Under the front edge of a dollhouse cupboard's floor hangs a decorative strip that softens the straight line of the board in rococo style. The floor's underside is flat, and its front edge lies 43 mm forward of the cabinet's back. The strip is glued there, flush with that edge, between two side panels 75 mm apart. The sides have wavy front edges that fall back behind the strip's face about 5 mm below the floor, so deeper ends would poke out. Hinge pins are pushed up into the floor 36 mm forward of the back, and their path must stay free. The strip carries nothing but its own weight and the odd touch. It is painted with the cabinet, and 200 are needed each year.

With no load to carry, this can be a plain fret, laser-cut from 3 mm birch plywood and painted. The top edge is straight, because it is the main glue joint.

The strip is 74.8 mm long, which leaves 0.1 mm for glue at each end. Its lower edge is scalloped symmetrically, between about 3 and 5 mm deep, with a rounded drop at the centre. The ends are 4.3 mm deep, so the sides still cover them.

At 3 mm thick and flush with the floor's front, its rear face lies 40 mm forward of the back. That keeps it 3.4 mm clear of the surface of a 1.2 mm pin.

The model, in CadQuery:

```python
"""Apron."""

import cadquery as cq

T = 3                                   # birch plywood of the panels, drum-sanded to within 0.05 of this before it is cut
INNER_X = 37.5                          # inside of the sides
PLAY = 0.2

END_X = INNER_X - PLAY / 2
WAVE = [(END_X, -4.3), (35, -4.3), (30, -3.3), (22, -2.8), (15, -3.3), (10.5, -4.3), (9.3, -3.2)]

result = (
    cq.Workplane("XY")
    .moveTo(END_X, 0)
    .lineTo(END_X, -4.3)
    .spline(WAVE[1:], includeCurrent=True)
    .threePointArc((7.5, -4.2), (3, -3.9))
    .threePointArc((0, -5), (-3, -3.9))
    .threePointArc((-7.5, -4.2), (-9.3, -3.2))
    .spline([(-x, y) for x, y in WAVE[-2::-1]], includeCurrent=True)
    .lineTo(-END_X, 0)
    .close()
    .extrude(T)
)
```
